- Closes a small obstacle sensor from below and sets the height of its circuit board.
- Below: the flat top of a 20 mm neck, taken as datum. A key 9.5 x 5.5 mm and 1 mm high, with 1.8 mm corner radii, stands in its middle, its longer side square to the line of the two screws, with the sensor's lead coming up through it.
- Round it: a cover, 22.9 x 26.9 mm inside at the rim, with 1.4 mm corner radii.
- Above: the board, underside 4.5 mm over the datum.
- Two 1.7 mm screws, 10.4 mm apart along the longer side, rise through neck, this part and board into the cover and clamp them all.
- It must stop the sensor from turning on the neck.
- Mounted on a drone's roof, outdoors in dry weather. 100,000 a year.

The screws squeeze everything together, so this part works as a spacer as well as a lid. I make it an ABS injection moulding: a plate of 22.7 x 26.7 mm, 1 mm thick, with two hollow posts. The plate leaves 0.1 mm along each side inside the cover and about 0.06 mm at the corners, enough to drop in and still close the gap.

The posts end 4.5 mm above the datum and set the board's height. They are 3.8 mm across at the top, slightly wider at the root for draft, with 1.9 mm holes for the screws. The clamping force then runs straight down the posts and doesn't bend the plate.

An opening of 9.7 x 5.7 mm in the middle fits over the neck's key. As it is oblong it stops the sensor from turning, and the lead passes through the same place. The underside is flat, which keeps the mould simple.

The model, in build123d:

```python
"""Sensor floor."""

import math
from build123d import *

WALL = 1.0
RIB = 0.95
DRAFT = 0.6
BIG, SMALL, MACHINE = 1.7, 1.4, 1.6  # thread-forming screws, and M1.6
CLEAR = {BIG: 1.9, SMALL: 1.6, MACHINE: 1.8}
BOSS = {BIG: 3.8, SMALL: 3.2}
SENSOR_SCREW_Y = 5.2
CHIMNEY = (7.6, 3.6)
SENSOR_BOX = (25, 29, 15.3)
SENSOR_R = 2.2
COVER_WALL = 1.05
SENSOR_POST = 4.5
UP = (Align.CENTER, Align.CENTER, Align.MIN)


def tan(degrees):
    return math.tan(math.radians(degrees))


def peg(d, tip, root, mode=Mode.ADD):
    """A drafted round feature, d across at the height tip and wider at the height root."""
    high = abs(root - tip)
    with Locations(Plane((0, 0, tip), x_dir=(0, 1, 0), z_dir=(0, 0, root - tip))):
        Cone(d / 2, d / 2 + high * tan(DRAFT), high, align=UP, mode=mode)


def rod(d, low, high, mode=Mode.ADD):
    with Locations((0, 0, min(low, high))):
        Cylinder(d / 2, abs(high - low), align=UP, mode=mode)


def bore(d, low, high):
    rod(d, low, high, Mode.SUBTRACT)


def plan(wide, long, radius=0, at=((0, 0),)):
    """A sketch of rectangles, with round corners if a radius is given."""
    with BuildSketch(mode=Mode.PRIVATE) as sketch:
        with Locations(*at):
            RectangleRounded(wide, long, radius) if radius else Rectangle(wide, long)
    return sketch.sketch


def straight(outline, low, high, mode=Mode.ADD):
    extrude(Pos(0, 0, low) * outline, high - low, dir=(0, 0, 1), mode=mode)


def sensor_screw_spots():
    return [(0, -SENSOR_SCREW_Y), (0, SENSOR_SCREW_Y)]


with BuildPart() as floor:
    straight(plan(SENSOR_BOX[0] - 2 * COVER_WALL - 0.2, SENSOR_BOX[1] - 2 * COVER_WALL - 0.2, SENSOR_R - WALL), 0, WALL)
    with Locations(*sensor_screw_spots()):
        peg(BOSS[BIG], SENSOR_POST, WALL)
        bore(CLEAR[BIG], 0, SENSOR_POST)
    straight(plan(CHIMNEY[0] + 2 * RIB + 0.2, CHIMNEY[1] + 2 * RIB + 0.2, 1.9), 0, WALL, Mode.SUBTRACT)

result = floor.part
```
